Between a fruit press's turning screw and its standing plate we need a bearing that runs without grease, in juice. It stays in the screw's steel bell and must be replaceable.

Datum: the bell's roof, on the axis, with depths measured down.
- Bell: 30 mm bore. At the roof a groove, 31 mm across and 2 mm high. Slots for a clip begin at 9.7 mm.
- Plate's head: steel ball surface of 20 mm radius, centred at 21.2 mm, with an 8 mm flat on top. It is 24 mm across at the edge, and its rim below that is tapered 5°.
- The head tilts 5° each way. The bearing must stop it there, before steel touches steel.

It carries 4.5 kN at hand speed, 11 kN at worst. Food contact. 10,000 a year plus spares.

Acetal slides on steel without grease, stands juice and can be moulded with its snap. The ball seat has the head's 20 mm radius. With an 11 mm hole in the middle, about 320 mm² bears, or 14 MPa at 4.5 kN, and the steel bell shuts it in. The hole also keeps the contact out at a large radius, whose drag limits the thrust a strong user can reach.

Below the seat a skirt lines the bell, 1.65 mm thick, with a 26.7 mm bore. At 5° the head's tapered rim lies flat on it. The pad is 9.3 mm high and ends 0.4 mm above the clip's slots.

A 30.7 mm barb snaps into the groove. To pass the 30 mm bore, its circumference must shrink by 2.2 mm; one 3 mm slit allows that. The mould parts at the barb's shoulder, and the gate is on a small flat, so its scar lies clear in the groove.

CAD program (FreeCAD, mm):

```python
"""Thrust pad. A slit ring that snaps into the bell's groove and runs dry. It is wide, so that its drag keeps a strong hand's thrust down.
Its skirt lines the bell down to the clip, and ends the plate's rock before any steel meets."""

import FreeCAD as App
import Part
from FreeCAD import Vector

STOP_TOP = 247
SOCKET_L = 10
ROOF_T = 4
BELL_BORE = 30
BALL_R, BALL_GAP = 20, 1.2
SKIRT_BORE = 26.7
THRUST_PAD_T, THRUST_PAD_BORE, THRUST_PAD_SLIT, BARB_D, BARB_H, GATE_FLAT = 9.3, 11, 3, 30.7, 1.7, 14.9
SKIRT_CORNER = 0.5
CHAMFER = 0.5
TIP_Z = STOP_TOP - SOCKET_L
ROOF_Z = TIP_Z - ROOF_T
BALL_Z = ROOF_Z - BALL_GAP - BALL_R

rim, barb, height = BELL_BORE / 2, BARB_D / 2, THRUST_PAD_T
bore, skirt = THRUST_PAD_BORE / 2, SKIRT_BORE / 2
outline = [(bore, 0), (bore, -height), (rim, -height), (rim, -BARB_H), (barb, -BARB_H), (barb, CHAMFER - BARB_H), (rim, 0), (bore, 0)]
profile = Part.Face(Part.makePolygon([Vector(x, 0, z) for x, z in outline]))
pad = profile.revolve(Vector(0, 0, 0), Vector(0, 0, 1), 360)

# ball seat and skirt
ball_z = BALL_Z - ROOF_Z
ball = Part.makeSphere(BALL_R)
ball.translate(Vector(0, 0, ball_z))
hollow = Part.makeCylinder(skirt, 2 * BALL_R, Vector(0, 0, ball_z)).common(ball)
wall = next(face for face in hollow.Faces if isinstance(face.Surface, Part.Cylinder))
corner = max(wall.Edges, key=lambda edge: edge.CenterOfMass.z)
hollow = hollow.makeFillet(SKIRT_CORNER, [corner])
pad = pad.cut(hollow)

slit = Part.makeBox(BARB_D, THRUST_PAD_SLIT, height, Vector(0, -THRUST_PAD_SLIT / 2, -height))
pad = pad.cut(slit)

# the gate's scar lies clear in the groove
keep = Part.makeBox(2 * BARB_D, 2 * BARB_D, 2 * BARB_D, Vector(-GATE_FLAT, -BARB_D, -BARB_D))
result = pad.common(keep)
Part.show(result)
```
